- Removable roof of an electrics housing on a building-site robot; it also carries a stop button.
- Datum: housing's rim. Its top is z = 0; inner wall face x = 0, outer side x = 272; rear face y = 0, front face y = 445.
- Threads in the rim, M5, at z = −9: rear face at x = 102 and 222; inner wall at y = 170.
- Stop button: 22 mm thread, 47 deep behind the panel, 39 high above it; to be reached from the rear.
- A chain cover on the mast hangs over part of the roof at z = 207.
- Loads: a hand leaning on it, a blow on the button.
- Falling mortar and splashes.
- 200 a year.

Water must not find the joint, so the lid laps outside the rim by 18 mm. On the two screwed sides it lies against the housing; on the other two it has 1 mm of play, which lets a welded lid fit a welded housing.

The roof stands 87 mm above the rim. The button's contacts hang 47 mm down and so stay in the lid, and its head ends at 126, well under the chain cover. The 22.3 mm hole is 90 mm from the rear.

The outer and rear edges are bevelled over 55 mm of height, so mortar slides off them and the blunt shape stiffens the 1.5 mm sheet. The rest of the top is level, about 244 by 420 mm: mortar that falls there stays, and has to be wiped off before it sets.

5052 is lasered and folded from one blank. The corners are then welded and ground, which costs labour but no tool. Three screws hold the lid.

The part in CadQuery (millimetres):

```python
"""Left lid, in the robot's coordinates: the brief's zero lies at (-188, 710, 1268), and its x and y run the other way."""

import math
import cadquery as cq

DOWN = (0, 0, -1)
CLEAR = {3: 3.4, 4: 4.5, 5: 5.5, 6: 6.6, 8: 9, 10: 11}  # ISO 273 medium
BODY_X = 460
BODY_Y = 710
INNER_X = 188
SKIN = 1.5
STEP_Y = 265
LID_Z = 1250
TOP_Z = 1355
BEVEL_Z = 1300
BEVEL_X = 430
BEVEL_Y = 682
LID_LAP = 18
LID_PLAY = 1
LID_SCREW_X = (290, 410)
LID_SCREW_Y = 540
STOP_AT = (270, 620)


def rectangle(u, v):
    return [(u[0], v[0]), (u[1], v[0]), (u[1], v[1]), (u[0], v[1])]


def prism(points, way):
    return cq.Solid.extrudeLinear(cq.Wire.makePolygon(points, close=True), [], way)


def sheet(t, into, faces, folds, relief=0):
    """Sheet metal from the sharp-cornered faces of its outer side. into: where the metal lies behind the first face.
    folds: (face, next face, inside radius). Points are (x, y, z). relief: how far the first face's bends stop short of its corners, on a box."""
    corners = [[cq.Vector(*p) for p in face] for face in faces]
    normal = {0: cq.Vector(*into)}
    trims, bends = [[] for _ in faces], []

    def reach(k, root, axis, inward, back):
        """Where face k begins and ends along the fold, at the bend's tangent line."""
        flat = [((p - root).dot(axis), (p - root).dot(inward) - back) for p in corners[k]]
        cuts = [a[0] + (b[0] - a[0]) * a[1] / (a[1] - b[1]) for a, b in zip(flat, flat[1:] + flat[:1]) if (a[1] > 0) != (b[1] > 0)]
        return min(cuts), max(cuts)

    for i, j, r in folds:
        start, end = [p for p in corners[j] if abs((p - corners[i][0]).dot(normal[i])) < 1e-4][:2]
        axis = (end - start).normalized()
        middle = [sum(corners[k], cq.Vector()) * (1 / len(corners[k])) - start for k in (i, j)]
        di, dj = [(m - axis * m.dot(axis)).normalized() for m in middle]
        angle = (-di).getAngle(dj)
        normal[j] = di * math.sin(angle) + normal[i] * math.cos(angle)
        back = (r + t) * math.tan(angle / 2)
        a, b = reach(i, start, axis, di, back)
        c, d = reach(j, start, axis, dj, back)
        low, high = max(a + relief * (i == 0), c), min(b - relief * (i == 0), d)
        for k, inward, first, last in ((i, di, a, b), (j, dj, c, d)):
            strip = rectangle((first - 3 * back, last + 3 * back), (0, back))
            trims[k].append(prism([start + axis * p + inward * q - normal[k] for p, q in strip], normal[k] * (t + 2)))
        tangent = start + di * back
        section = [tangent + axis * p + normal[i] * q for p, q in rectangle((low, high), (0, t))]
        centre = tangent + normal[i] * (r + t)
        turn = (-di).cross(dj).normalized()
        bends.append(cq.Solid.revolve(cq.Wire.makePolygon(section, close=True), [], math.degrees(angle), centre, centre + turn))
    panels = [prism(face, normal[k] * t).cut(*trims[k]) for k, face in enumerate(corners)]
    return cq.Workplane(obj=panels[0].fuse(*panels[1:], *bends, tol=1e-4).clean())


def face_x(x, points):
    return [(x, p[0], p[1]) for p in points]


def face_y(y, points):
    return [(p[0], y, p[1]) for p in points]


def face_z(z, points):
    return [(p[0], p[1], z) for p in points]


def hand(s, faces):
    return [[(s * p[0], *p[1:]) for p in face] for face in faces]


BEND_R, GAP = 2, SKIN + 0.1
LID_SCREW_Z = LID_Z + LID_LAP / 2
LID_X, LID_Y = (INNER_X - SKIN, BODY_X + SKIN + LID_PLAY), (STEP_Y - SKIN - LID_PLAY, BODY_Y + SKIN)
s = -1

(inner, outer), (front, rear), g = LID_X, LID_Y, GAP + 0.3
faces = [face_z(TOP_Z, rectangle((inner, BEVEL_X), (front, BEVEL_Y))),
         [(BEVEL_X, front, TOP_Z), (outer, front, BEVEL_Z), (outer, rear, BEVEL_Z), (BEVEL_X, BEVEL_Y, TOP_Z)],
         face_x(outer, rectangle(LID_Y, (LID_Z, BEVEL_Z))),
         [(inner, BEVEL_Y, TOP_Z), (BEVEL_X - g, BEVEL_Y, TOP_Z), (outer - g, rear, BEVEL_Z), (inner, rear, BEVEL_Z)],
         face_y(rear, rectangle((inner, outer - g), (LID_Z, BEVEL_Z))),
         face_y(front, [(inner, TOP_Z), (BEVEL_X - g, TOP_Z), (outer - g, BEVEL_Z - 0.5), (outer - g, LID_Z), (inner, LID_Z)]),
         face_x(inner, [(front + g, TOP_Z), (BEVEL_Y - g, TOP_Z), (rear - g, BEVEL_Z - 0.5), (rear - g, LID_Z), (front + g, LID_Z)])]

# the corners are welded and ground
cover = sheet(SKIN, DOWN, hand(s, faces), [(0, 1, BEND_R), (1, 2, BEND_R), (0, 3, BEND_R), (3, 4, BEND_R), (0, 5, BEND_R), (0, 6, BEND_R)], relief=BEND_R + SKIN)

rear_holes = (
    cq.Workplane("XZ", origin=(0, rear, LID_SCREW_Z))
    .pushPoints([(s * x, 0) for x in LID_SCREW_X])
    .circle(CLEAR[5] / 2)
    .extrude(SKIN)
)
inner_hole = cq.Workplane("YZ", origin=(s * inner, LID_SCREW_Y, LID_SCREW_Z)).circle(CLEAR[5] / 2).extrude(s * SKIN)
stop_hole = cq.Workplane("XY", origin=(s * STOP_AT[0], STOP_AT[1], TOP_Z)).circle(22.3 / 2).extrude(-SKIN)

result = cover.cut(rear_holes).cut(inner_hole).cut(stop_hole)
```
